- Carries power through the last reduction of a hoist's gearbox, in fluid grease.
- Datum: the case's joint face; plus is toward the drum.
- Two 30 × 62 × 16 roller bearings, at 0 to 16 mm and −76 to −60 mm.
- Drives a wheel of 42 teeth, module 3, 20°, profile shift −0.3, from −56 to −4 mm, at 84 mm centre distance.
- Driven by a wheel with a 28 mm bore and an 8 mm keyway, from −116 to −76 mm; its hub is 40 mm across.
- Torque with the rated load: 7.35 kN of rope × 118 mm / 3 = 289 N m, at 129 rpm.
- Quantity: 160 a year.

The centre distance leaves 14 teeth for the pinion, only 42 mm at the pitch circle, so I cut it in one piece with the shaft. Fourteen teeth would be undercut by a plain hob. A shift of +0.3 prevents that and matches the wheel's −0.3. The teeth are 54 mm long, 1 mm past the wheel at each end. The 36 mm body lies just below their 36.3 mm root, so the hob runs out freely, and it gives both bearings a shoulder.

The driven wheel is pressed on a 28.04 mm seat. The 0.04 mm press gives about 75 MPa under the 40 mm hub, and at a friction of 0.12 that carries roughly 440 N m, so the key is only a second hold, and a circlip keeps the wheel in place. At the keyseat 24 mm of depth remains, for about 106 MPa of shear. The 16MnCr5 is turned, hobbed, case hardened for the flanks, and ground on the journals.

The model, in CadQuery:

```python
"""Second shaft."""

import math
import cadquery as cq

PRESS = 0.04
SEAT = 0.012
RUN = 0.1
STAGES, SHIFT = ((1.5, 17, 73), (2.5, 14, 35), (3, 14, 42)), 0.3  # module, pinion, wheel; pinions shifted out, wheels in
PINION_Z = ((-142, -122), (-118, -83), (-57, -3))
WHEEL_Z = ((-140, -124), (-116, -84), (-56, -4))  # the flanks bear 1260 MPa at 3 t, and 950 under the full grab
CASE_DEPTH = 60
KEYS = {"second": (28, 8, 7, 28, -97)}  # DIN 6885: shaft, width, height, length, middle


def sin(a): return math.sin(math.radians(a))


def cos(a): return math.cos(math.radians(a))


def tan(a): return math.tan(math.radians(a))


def polar(r, a): return (r * cos(a), r * sin(a))


def tip_d(module, teeth, shift=0): return module * (teeth + 2 + 2 * shift)


def width(span): return span[1] - span[0]


def backlash(module): return 0.05 * module


def steps(start, *runs):
    """Corners (diameter, z) of a row of cylinders, each given as (diameter, z where it ends)."""
    ends = [start] + [z for _, z in runs]
    return [(d, z) for k, (d, _) in enumerate(runs) for z in ends[k:k + 2]]


def gear_outline(module, teeth, shift, z):
    """Outline at height z of a spur gear as a 20 degree hob leaves it; the first gap lies on +x."""
    pitch, tip = module * teeth / 2, 0.2 * module
    root, top = (shift - 1.25) * module, tip_d(module, teeth, shift) / 2
    def half(v): return math.pi * module / 4 + backlash(module) / 2 + (v - shift * module) * tan(20)
    def rolled(u, v, lean):
        x = -v * tan(lean)
        return polar(math.hypot(x, pitch + v), math.degrees(math.atan2(x, pitch + v) - (x - u) / pitch))
    low = root + tip * (1 - sin(20))
    high = sin(20) * (math.sqrt(top ** 2 - (pitch * cos(20)) ** 2) - pitch * sin(20))
    fillet_points = [rolled(half(low) + tip * (sin(a) - cos(20)), root + tip * (1 - cos(a)), a) for a in (0, 25, 45, 58, 66)]
    low = max(low, -0.8 * pitch * sin(20) ** 2)
    flank_points = fillet_points[-1:] + [rolled(half(v), v, 70) for v in (low + (high - low) * k / 4 for k in range(1, 5))]

    def placed(points, side, a):
        """The points on one side of the gap that lies at angle a."""
        return [(x * cos(a) - side * y * sin(a), x * sin(a) + side * y * cos(a)) for x, y in points]

    outline = cq.Workplane("XY", origin=(0, 0, z)).moveTo(*placed(flank_points, -1, 0)[-1])
    for k in range(teeth):
        a, b = 360 * k / teeth, 360 * (k + 1) / teeth
        outline = (
            outline
            .spline(placed(flank_points[-2::-1], -1, a), includeCurrent=True)
            .spline(placed(fillet_points[-2::-1], -1, a), includeCurrent=True)
            .lineTo(*placed(fillet_points, 1, a)[0])
            .spline(placed(fillet_points[1:], 1, a), includeCurrent=True)
            .spline(placed(flank_points[1:], 1, a), includeCurrent=True)
            .threePointArc(polar(top, (a + b) / 2), placed(flank_points, -1, b)[-1])
        )
    return outline.close()


def key_floor(key): return key[0] / 2 - {6: 3.5, 8: 4, 16: 6}[key[1]]


def key_seat(key):
    """Outline of a parallel key on the floor of its seat, on the +x side of the shaft."""
    plane = cq.Plane(origin=(key_floor(key), 0, key[4]), xDir=(0, 0, 1), normal=(1, 0, 0))
    return cq.Workplane(plane).slot2D(key[3], key[1])


CIRCLIPS = {20: (19, 1.2), 25: (23.9, 1.2), 28: (26.6, 1.5), 30: (28.6, 1.5), 40: (37.5, 1.75)}  # DIN 471: groove, thickness


def clip_groove(d, z):
    """The run of a circlip's groove that begins at z."""
    return (CIRCLIPS[d][0], z + CIRCLIPS[d][1] + 0.1)


def clip_start(d, z):
    """Where the groove begins for a circlip that bears up against z."""
    return z - CIRCLIPS[d][1] - 0.1


def pinion_outline(stage): return gear_outline(STAGES[stage][0], STAGES[stage][1], SHIFT, PINION_Z[stage][0])


teeth, groove = PINION_Z[2], clip_start(28, WHEEL_Z[1][0])
lead = 0.5
corners = steps(groove - 3, (28 - RUN, groove), clip_groove(28, groove), (28 + PRESS, -CASE_DEPTH - 16), (30 + SEAT, -CASE_DEPTH),
                (36, 0), (30 + SEAT, 16))

shaft = (
    cq.Workplane("XZ")
    .polyline([(0, corners[0][1])] + [(d / 2, z) for d, z in corners] + [(0, corners[-1][1])])
    .close()
    .revolve(360, (0, 0, 0), (0, 1, 0))
    .edges(cq.selectors.RadiusNthSelector(-1)).chamfer(lead)
    .edges("<Z or >Z").chamfer(lead)
)

result = (
    shaft
    .union(pinion_outline(2).extrude(width(teeth)))
    .cut(key_seat(KEYS["second"]).extrude(10))
)
```
